The magnet of a 9 A motor contactor has a fixed and a moving half. This is the fixed half. z runs forward from its rear face, y along it and x across it, both from the middle.

- Coil: 8,800 turns, 380 V, 50 Hz, at most 10 VA held. The coil former rests at z = 5.5, with a bore of at least 15.4 x 10.4 mm, and reaches y = ±14.9.
- Armature: 15 mm across x, with poles 10 mm wide at y = 0 and 6.5 mm wide at ±19.25, all in one plane. It lands at z = 17, a million times.
- Hold 17.2 N of springs without chatter; let go when the voltage goes.
- A copper ring, 1.52 mm thick with 1.6 mm webs, surrounds the outer 3.4 mm of each outer pole. Its outer web may be dented in.
- Two rubber cushions support the rear at y = ±12. The ends stand in seats up to z = 4.5; above these, 21 mm is free across x.
- 200,000 a year, in 55 °C air.

The core must carry alternating flux, hold quietly and still let go. Stamped 0.5 mm sheets of electrical steel limit eddy currents, which a solid block would not.

The 10 x 15 mm centre leg, 96% steel, runs at 380 / (4.44 x 50 x 8,800 x 0.000144) = 1.35 T. Each outer leg and the 5.5 mm yoke carry half its flux.

The outer poles are ground in one plane and meet the armature. The centre leg is ground 0.2 mm lower, so that remanence can't hold the armature. This gap takes 1.35 T x 0.2 mm / μ0 = 215 ampere-turns peak, or 6.6 of the 10 VA.

Grooves 1.8 mm wide and 2.5 mm deep sink the rings 1 mm below the faces, clear of the blow. A notch in each end takes the dented web.

Four rivets sit in the legs, above the seats. The fifth is in the yoke at y = 0, where the flux parts to both sides. The rear corners carry little flux, so 4 mm is cut off them.

CAD program (OpenSCAD, mm):

```openscad
// Fixed core. The centre leg is ground short, so that remanence can't hold the armature.

$fn = 96;

PLAY = 0.2;
BOTH = [1, -1];
STACK = 15;
CORE_L = 45;
YOKE = 5.5;
MID_LEG = 10;
END_LEG = 6.5;
CORE_H = 17;
MID_GAP = 0.2;
SHADED = 3.4;
RING_T = 1.52;
RING_GROOVE = 1.8;
RING_SINK = 2.5;
DENT = 0.5;
RIVET_D = 2;
RIVET_Y = (CORE_L - END_LEG) / 2;
RIVET_Z = [7, 11.8];
LEG_RIVETS = [for (s = BOTH, z = RIVET_Z) [s * RIVET_Y, z]];
CORE_RIVETS = concat(LEG_RIVETS, [[0, 1.6 * RIVET_D]]);
CHAMFER = 4;
eps = 0.01;

// An E with its back on the x axis.
module lamination(height, mid_height, rivets) {
    window = (CORE_L - MID_LEG) / 2 - END_LEG;
    difference() {
        polygon([
            [-CORE_L / 2 + CHAMFER, 0],
            [CORE_L / 2 - CHAMFER, 0],
            [CORE_L / 2, CHAMFER],
            [CORE_L / 2, height],
            [-CORE_L / 2, height],
            [-CORE_L / 2, CHAMFER]
        ]);
        for (s = BOTH)
            translate([s * (MID_LEG + window) / 2 - window / 2, YOKE])
                square([window, height]);
        translate([-MID_LEG / 2 - eps, mid_height])
            square([MID_LEG + 2 * eps, height]);
        for (p = rivets)
            translate(p)
                circle(RIVET_D / 2 + 0.05);
    }
}

stock = 0;

rotate([90, 0, 90])
    linear_extrude(STACK, center = true)
        difference() {
            lamination(CORE_H + stock, CORE_H - MID_GAP + stock, CORE_RIVETS);
            // A groove for each shading ring, and a notch into which it is staked
            for (s = BOTH) {
                translate([s * (CORE_L - 2 * SHADED - RING_GROOVE) / 2, CORE_H])
                    square([RING_GROOVE, 2 * RING_SINK], center = true);
                translate([s * (CORE_L + PLAY) / 2 - DENT, CORE_H - RING_SINK])
                    square([2 * DENT, RING_T]);
            }
        }
```
